Between a servo's motor and its gears lies a carrier that sets every shaft position; it sits in a recess of 38.8 x 18.5 mm and is clamped by a cover 3.1 mm above its underside, which it must centre by the cover's 17.8 mm inner width. From the centre of that underside, x toward the motor end, it carries a motor at x = 10.35 (6 mm pilot, two M1.6 screws at y = ±6, a 5 mm pinion reaching 3.3 mm up); a potentiometer at x = -10.25 (4 mm bush, 3 mm shaft, screws at y = ±6.8); a 5 mm bearing bore above that, from 5.9 to 8.4 mm, loaded by 88 N; and 2 mm pins at x = 0.75, from 0 mm up, and x = 10.35, from 5.7 mm up. A wheel 15.4 mm across on the first pin, 1.7 to 3.2 mm up, must reach the pinion and be lowered in from above. Another, 15.6 mm across, turns on the second pin 3.5 to 5.5 mm up, with an 8 mm hollow below its hub, which rests 8.4 mm up. Four 2 mm case screws pass at x = ±17.7, y = ±7.55 into 4 mm bosses of the cover; 30,000 a year.

All centres come from one mould, so the meshes need no adjustment. PA6-GF30 is stiff enough for a floor of 1.4 mm with a rim round it.

The short pin must stand exactly above the pinion. A hood of 3.7 mm radius covers the pinion and carries a boss for the pin, which is pressed 2.7 mm deep. The hood is cut away along the wheel's path, so the wheel can drop past it and mesh. That cut leaves about 0.7 mm of boss beside the pin, the thinnest wall there.

The bearing stands on a hollow post through which the potentiometer's shaft passes. At the top of the bush hole the post sees 88 N x 4.15 mm = 365 N mm, about 23 MPa without counting its ribs.

A tapered lip, 1 mm high and 17.76 mm wide, centres the cover with 0.02 mm a side. The outline has 0.1 mm of play a side in the recess, so the motor in its seat can settle the deck's place.

The part in CadQuery (millimetres):

```python
"""Gear deck. Carries motor, potentiometer, both pins and the lower bearing. Its underside lies at z = 22.6, centred on x = y = 0"""

import math
import cadquery as cq


class Stage:
    def __init__(self, module, pressure_angle, pinion, wheel, centres, shift, backlash):
        self.module, self.pressure_angle = module, pressure_angle
        self.pinion, self.wheel = pinion, wheel
        self.centres, self.shift, self.backlash = centres, shift, backlash


LENGTH = 40.5
WIDTH = 20.2
CORNER_R = 1.5
UPPER_SEAM = 25.7
SCREW_X, SCREW_Y = 17.7, 7.55  # case screws
SCREW_D = 2.0
SCREW_CLEAR = 2.3
PIN_CENTRES, OUTPUT_CENTRES = 9.6, 11
STAGES = [Stage(0.3, 20, 14, 50, PIN_CENTRES, 0.3, 0.045), Stage(0.35, 25, 12, 43, PIN_CENTRES, 0.2, 0.035),
          Stage(0.5, 25, 10, 28, PIN_CENTRES, 0.2, 0.045), Stage(0.6, 25, 10, 26, OUTPUT_CENTRES, 0.2, 0.04)]
OUTPUT_X = -10.25
CENTRE_X = OUTPUT_X + OUTPUT_CENTRES
MOTOR_X = CENTRE_X + PIN_CENTRES
WHEEL_Z = [(24.3, 25.8), (26.1, 28.1), (33.8, 36.8), (28.5, 33.5)]  # faces of each stage's wheel
PIN_D = 2
SHORT_PIN_Z = 28.3
DECK_SEAT = PIN_D - 0.02
PIN_BOSS_R, LEAD_IN = 2.2, 0.3
MOTOR_PILOT_D = 6
MOTOR_PILOT_H = 0.7
MOTOR_SCREW_Y = 6
POT_SCREW_Y = 6.8
POT_BUSH_D = 4
POT_BUSH_H = 3
POT_SHAFT_D = 3
LOWER_BEARING, LOWER_BEARING_Z = (5, 8, 2.5), WHEEL_Z[3][0]  # MR85
JOURNAL_PLAY = 0.01
CASE_RIM = 0.85
DECK_Z, DECK_T, DECK_PLAY = 22.6, 1.4, 0.1
DECK_TOP = DECK_Z + DECK_T
DECK_LIP_T, DECK_LIP_H, POST_RIB_T, POST_RIB_H = 0.8, 1.0, 1.2, 2.5
DECK_LIP_PLAY = 0.02  # a side, at the foot of the tapered lip: a push fit in the top cover
HOOD_R, HOOD_ROOM_R, HOOD_CEILING, HOOD_TOP = 3.7, 2.75, 26.2, 27.4
CENTRE_BOSS_TOP, HOOD_BOSS_TOP = 25, 31
COVER_WALL = 1.2
SCREW_BOSS_R = SCREW_D


def level(z):
    return cq.Workplane("XY", origin=(0, 0, z))


def cone(bottom_r, top_r, height, at=(0, 0, 0)):
    """An upright cone whose base is centred on a point."""
    return cq.Workplane(obj=cq.Solid.makeCone(bottom_r, top_r, height, cq.Vector(*at)))


def involute(angle):
    return math.tan(angle) - angle


def wheel_shift(stage):
    """The profile shift at which a stage's wheel meshes at its centres."""
    pressure, teeth = math.radians(stage.pressure_angle), stage.pinion + stage.wheel
    working = math.acos(stage.module * teeth / 2 * math.cos(pressure) / stage.centres)
    return (involute(working) - involute(pressure)) * teeth / 2 / math.tan(pressure) - stage.shift


def tip_radius(stage, teeth, shift):
    return stage.module * (teeth / 2 + 1 + shift)


def wheel_room(number):
    """Radius that a stage's wheel needs to turn freely."""
    stage = STAGES[number]
    return tip_radius(stage, stage.wheel, wheel_shift(stage)) + 0.25


def pin_hole(d, depth):
    """A seat or bore for a gear pin, with its lead-in; it rises from z = 0."""
    return level(0).circle(d / 2).extrude(depth).union(cone(d / 2 + LEAD_IN, d / 2, LEAD_IN))


def gear_sweep():
    """The way along which gear 1 is lowered past the hood."""
    return cone(wheel_room(0) - 0.13, wheel_room(0) - 0.06, HOOD_BOSS_TOP - DECK_TOP, (CENTRE_X, 0, DECK_TOP))


def pinion_room():
    """Its mouth centres the motor by the pilot, which sets the first mesh."""
    pilot = level(DECK_Z).moveTo(MOTOR_X, 0).circle(MOTOR_PILOT_D / 2 + 0.04).extrude(MOTOR_PILOT_H + 0.1)
    return pilot.union(cone(HOOD_ROOM_R + 0.03, HOOD_ROOM_R - 0.03, HOOD_CEILING - DECK_Z, (MOTOR_X, 0, DECK_Z)))


bore, _, width = LOWER_BEARING
lip_r, gap = WIDTH / 2 - COVER_WALL - DECK_LIP_PLAY, 2 * (CASE_RIM + DECK_PLAY)

outline = cq.Sketch().rect(LENGTH - gap, WIDTH - gap).vertices().fillet(CORNER_R)
corners = (
    cq.Sketch()
    .rarray(2 * SCREW_X + 6 - SCREW_CLEAR, 2 * SCREW_Y + 6 - SCREW_CLEAR, 2, 2)
    .rect(6, 6)
    .reset()
    .vertices()
    .fillet(SCREW_CLEAR / 2)
)
deck = level(DECK_Z).placeSketch(outline).extrude(UPPER_SEAM - DECK_Z, taper=0.6)
deck = deck.cut(level(DECK_Z).placeSketch(corners).extrude(UPPER_SEAM - DECK_Z, taper=-0.6))

# rim, and the lip that locates the top cover, broken at its screw bosses and relieved for gear 2
inner_d = 2 * (lip_r - DECK_LIP_T - 0.06)
boss_room = 2 * SCREW_BOSS_R + 5.4
deck = (
    deck
    .union(level(UPPER_SEAM).slot2D(LENGTH - WIDTH + 2 * lip_r, 2 * lip_r).extrude(DECK_LIP_H, taper=2))
    .cut(
        level(DECK_TOP)
        .slot2D(LENGTH - WIDTH + inner_d, inner_d)
        .extrude(UPPER_SEAM + DECK_LIP_H - DECK_TOP, taper=-0.6)
    )
    .cut(
        level(UPPER_SEAM)
        .rarray(2 * SCREW_X + 3, 2 * SCREW_Y + 3, 2, 2)
        .rect(boss_room, boss_room)
        .extrude(DECK_LIP_H, taper=-2)
    )
    .cut(level(UPPER_SEAM).moveTo(MOTOR_X, 0).circle(wheel_room(1)).extrude(DECK_LIP_H))
)

# hood over the motor pinion, open toward gear 1, and the bosses of the two pins
deck = (
    deck
    .union(cone(HOOD_R, HOOD_R - 0.06, HOOD_TOP - DECK_TOP, (MOTOR_X, 0, DECK_TOP)))
    .union(cone(PIN_BOSS_R + 0.1, PIN_BOSS_R, HOOD_BOSS_TOP - DECK_TOP, (MOTOR_X, 0, DECK_TOP)))
    .cut(gear_sweep())
    .union(level(DECK_TOP).moveTo(CENTRE_X, 0).circle(PIN_BOSS_R).extrude(CENTRE_BOSS_TOP - DECK_TOP))
    .cut(pinion_room())
)

# post for the lower bearing, ribbed to the end of the rim and to the bosses of the potentiometer's screws
journal = (
    level(DECK_TOP)
    .moveTo(OUTPUT_X, 0)
    .circle((bore - JOURNAL_PLAY) / 2)
    .extrude(LOWER_BEARING_Z + width - 0.1 - DECK_TOP)
    .edges(">Z")
    .chamfer(LEAD_IN)
)
rib_length = OUTPUT_X + (LENGTH - WIDTH) / 2 + lip_r - DECK_LIP_T / 2
pot_screws = [(OUTPUT_X, -POT_SCREW_Y), (OUTPUT_X, POT_SCREW_Y)]
deck = (
    deck
    .union(cone(bore / 2 + 0.5, bore / 2 + 0.4, LOWER_BEARING_Z - DECK_TOP, (OUTPUT_X, 0, DECK_TOP)))
    .union(journal)
    .union(level(DECK_TOP).moveTo(OUTPUT_X, 0).rect(POST_RIB_T, 2 * POT_SCREW_Y).extrude(POST_RIB_H))
    .union(level(DECK_TOP).moveTo(OUTPUT_X - rib_length / 2, 0).rect(rib_length, POST_RIB_T).extrude(POST_RIB_H))
)
for x, y in pot_screws:
    deck = deck.union(cone(1.7, 1.6, 2.7, (x, y, DECK_TOP)))

deck = (
    deck
    .cut(level(DECK_Z).moveTo(OUTPUT_X, 0).circle(POT_BUSH_D / 2 + 0.05).extrude(POT_BUSH_H))
    .cut(cone(POT_SHAFT_D / 2 + 0.2, POT_SHAFT_D / 2 + 0.12, LOWER_BEARING_Z + width - DECK_Z, (OUTPUT_X, 0, DECK_Z)))
    .cut(level(DECK_Z).pushPoints(pot_screws).circle(0.7).extrude(6))
    .cut(level(DECK_Z).pushPoints([(MOTOR_X, j * MOTOR_SCREW_Y) for j in (-1, 1)]).circle(0.9).extrude(DECK_T))
)

# pin seats: the centre pin is pressed down flush with the underside, the short one to the floor of its seat
for x, mouth, end in ((CENTRE_X, CENTRE_BOSS_TOP, DECK_Z), (MOTOR_X, HOOD_BOSS_TOP, SHORT_PIN_Z)):
    seat = pin_hole(DECK_SEAT, mouth - end).rotate((0, 0, 0), (1, 0, 0), 180)
    deck = deck.cut(seat.translate((x, 0, mouth)))

result = deck
```
